- Holds the outer rings of a ball screw's two thrust bearings in their housing.
- Datum: the housing's face and the screw's axis.
- The rings, 28 mm outside, end 2.5 mm below the face. Only the ring outside 23.5 mm diameter may be touched.
- A 17 mm spacer turns through the middle at 3,000 rpm.
- The housing has four M4 threads, 21 mm apart across and 30 mm up.
- Peak thrust toward this part: 2,150 N.
- Room: 14 mm buffers stand at ±25 mm, 3 mm above the axis. The rail's floor is 22 mm below the axis. In an overrun the carriage's screw heads come within 6.4 mm of the housing's face.
- 600 a year, in a greasy, dusty workshop.

The cap must press on the bearings and never bottom on the housing first. Its spigot is therefore 2.9 mm long for a 2.5 mm gap, which leaves 0.4 mm under the flange. A recess of 23.5 mm, 1 deep, keeps it off seals and inner ring. The remaining land of about 134 mm² carries 2,150 N at 16 MPa, easy for 6061.

The 18 mm bore leaves 0.5 mm round the turning spacer. At 32 × 41 mm the flange passes between the buffers and stays 1.5 mm above the rail's floor. It is 4 mm thick with countersunk holes, so the heads lie flush and the highest point is 4.4 mm from the housing, about 2 mm short of the carriage in an overrun.

Spigot, bores and outline are milled in one set-up, then the back is faced, the screw holes are countersunk from that side and the piece is anodised.

CAD program (CadQuery, mm):

```python
"""Bearing cap. Clamps the outer rings of the fixed pair. Origin under the flange; the spigot points down."""

import cadquery as cq

CLEAR = {3: 3.4, 4: 4.5, 6: 6.6}
EDGE = 0.5
HOUSING_L = 87
LIP_D = 23.5
FIXED_OD = 28
FIXED_W = 8
FIXED_Y = 68.5
CAP_W, CAP_H, CAP_T, CAP_R, CAP_BORE = 32, 41, 4, 5, 18
CAP_BOLTS = (21, 30)
CAP_SINK_D = 8.96
CAP_GAP = 0.4  # under the flange, so that the spigot always bears on the rings
CAP_SPIGOT = HOUSING_L + CAP_GAP - FIXED_Y - 2 * FIXED_W
CAP_PLAY, CAP_RECESS = 0.1, 1

cap = (
    cq.Workplane("XY")
    .box(CAP_W, CAP_H, CAP_T, centered=(True, True, False))
    .edges("|Z")
    .fillet(CAP_R)
    .faces("<Z")
    .workplane(origin=(0, 0, 0))
    .circle((FIXED_OD - CAP_PLAY) / 2)
    .extrude(CAP_SPIGOT)
    .faces("<Z")
    .edges()
    .chamfer(EDGE)
    .faces("<Z")
    .workplane(origin=(0, 0, 0))
    .cboreHole(CAP_BORE, LIP_D, CAP_RECESS)
    .faces(">Z")
    .workplane(origin=(0, 0, 0))
    .rarray(*CAP_BOLTS, 2, 2)
    .cskHole(CLEAR[4], CAP_SINK_D, 90)
)

result = cap
```
